- This wheel returns the track at the undriven end of a small indoor rover.
- It turns on two 624 ball bearings (4 x 13 x 5 mm) on a fixed M4 bolt. A sleeve 17 mm long and 6.5 mm in diameter separates their inner rings, so the bearings' outside faces are 27 mm apart.
- The bolt's nut clamps both inner rings and the sleeve. The wheel must not take that force.
- The track's links are 15 mm long and flat inside. They wrap as a twelve-sided figure, with the middle of each link 25 mm from the axis. Plates beside the track guide it sideways.
- Fixed spacers touch the inner rings from outside.
- Load: up to 13 N across the axis at 70 rpm, in household dust.
- Ten are needed each year.

The outer rings turn with the wheel, so they must sit tight: both seats are bored to 12.97 mm for the 13 mm bearings. One seat is 5 mm deep and the other 5.25 mm. That leaves 16.75 mm between the shoulders against a 17 mm sleeve, so the nut closes on the inner rings and sleeve, and the plastic stays free.

The shoulders have an 11 mm bore, which clears the inner rings and the sleeve. An 18 mm hub leaves 2.5 mm of wall round each bearing.

Since plates guide the track, the rim is a plain drum of 25 mm radius with no teeth or flanges. It is 27 mm wide, flush with the bearings, and 2 mm thick on six 2 mm spokes, ample for 13 N.

The wheel is printed in PETG with its axis upright, so the drum is round. A print alone won't hold the seats' fit, and the lower shoulder prints as a ledge over air, which sags. More than 0.25 mm of sag would put the nut's force on the plastic, and a reamer doesn't square a shoulder. So the seats are printed 0.5 mm under the model's diameter and 0.5 mm short of its depth, then bored on a lathe to diameter and depth.

The model, in build123d:

```python
"""Idler."""

from math import cos, radians, sin
from build123d import *

PITCH = 15
TEETH = 12
KNUCKLE_R = 3
PITCH_R = PITCH / 2 / sin(radians(180 / TEETH))
DRUM_R = PITCH_R * cos(radians(180 / TEETH)) - KNUCKLE_R
WHEEL_W, RIM_T, SPOKE_T, SPOKES, HUB_D = 27, 2, 2, 6, 18
BEARING_D = 13
BEARING_W = 5
SHOULDER_D = 11
TIGHT_SEAT_D = 12.97
SEAT_FLOAT = 0.25
LEAD_IN = 0.4


def wheel_section():
    with BuildSketch() as section:
        Circle(DRUM_R)
        Circle(DRUM_R - RIM_T, mode=Mode.SUBTRACT)
        with PolarLocations((DRUM_R - RIM_T / 2) / 2, SPOKES, start_angle=180 / SPOKES):
            Rectangle(DRUM_R - RIM_T / 2, SPOKE_T)
        Circle(HUB_D / 2)
    return section.sketch


with BuildPart() as idler:
    extrude(wheel_section(), amount=WHEEL_W)
    Hole(SHOULDER_D / 2)
    with Locations(Plane(origin=(0, 0, 0), z_dir=(0, 0, -1))):  # seats for 624 bearings
        CounterSinkHole(TIGHT_SEAT_D / 2, BEARING_D / 2 + LEAD_IN, BEARING_W, 90)
    with Locations(Plane.XY.offset(WHEEL_W)):  # deeper, so that the axle nut clamps the inner rings only
        CounterSinkHole(TIGHT_SEAT_D / 2, BEARING_D / 2 + LEAD_IN, BEARING_W + SEAT_FLOAT, 90)

result = idler.part
```
